Just above a walking robot's ankle, two shin plates need holding apart. The same part carries the buffer on which the foot stops when the toes come right up.
- The plates are 6 mm thick and parallel here, 34 mm apart inside, with a hole for an M6 screw in each.
- The buffer is a polyurethane sleeve, 33 mm long and 28 mm outside, bonded on. It needs at least 5 mm of wall, and is bored to suit.
- The foot's post, 22 mm wide, strikes the sleeve in the middle with up to 5 kN when the ankle motors drive it there.
- It must come apart with the plates for service.
- Quantity: four a year.

This is a short beam as well as a distance piece. The 5 kN arrives over 22 mm of a 34 mm span, so the bending moment is 2500 N × 11.5 mm = 29 N·m, taking the ends as free.

I turn it from 7075 bar at 15 mm diameter. With its 6 mm hole it has a section modulus of 323 mm³, so the stress is 89 MPa, low for this alloy. The sleeve keeps a wall of more than 6 mm.

One M6 thread runs right through, which is simpler than two blind ones. A 20 mm screw from each side passes its plate and holds on 14 mm of thread, and the two tips stay 6 mm apart. The ends are faced to 34 mm in length and chamfered 0.5 mm.

CAD program (build123d, mm):

```python
"""Shin spacer."""

from build123d import *

LEAD_IN = 0.5
ANKLE_GAP = 17
SHIN_SPACER_D = 15


def half_section(*corners):
    """The section of a turned piece, from corners (diameter, z) or (diameter, z, chamfer)."""
    with BuildSketch(Plane.XZ) as section:
        Polygon(*[(d / 2, z) for d, z, *_ in corners], align=None)
        for d, z, *size in corners:
            if size:
                chamfer(section.vertices().sort_by_distance((d / 2, z))[0], size[0])
    return section.sketch


with BuildPart() as spacer:
    revolve(half_section((6, -ANKLE_GAP), (SHIN_SPACER_D, -ANKLE_GAP, LEAD_IN), (SHIN_SPACER_D, ANKLE_GAP, LEAD_IN), (6, ANKLE_GAP)), Axis.Z)

result = spacer.part
```
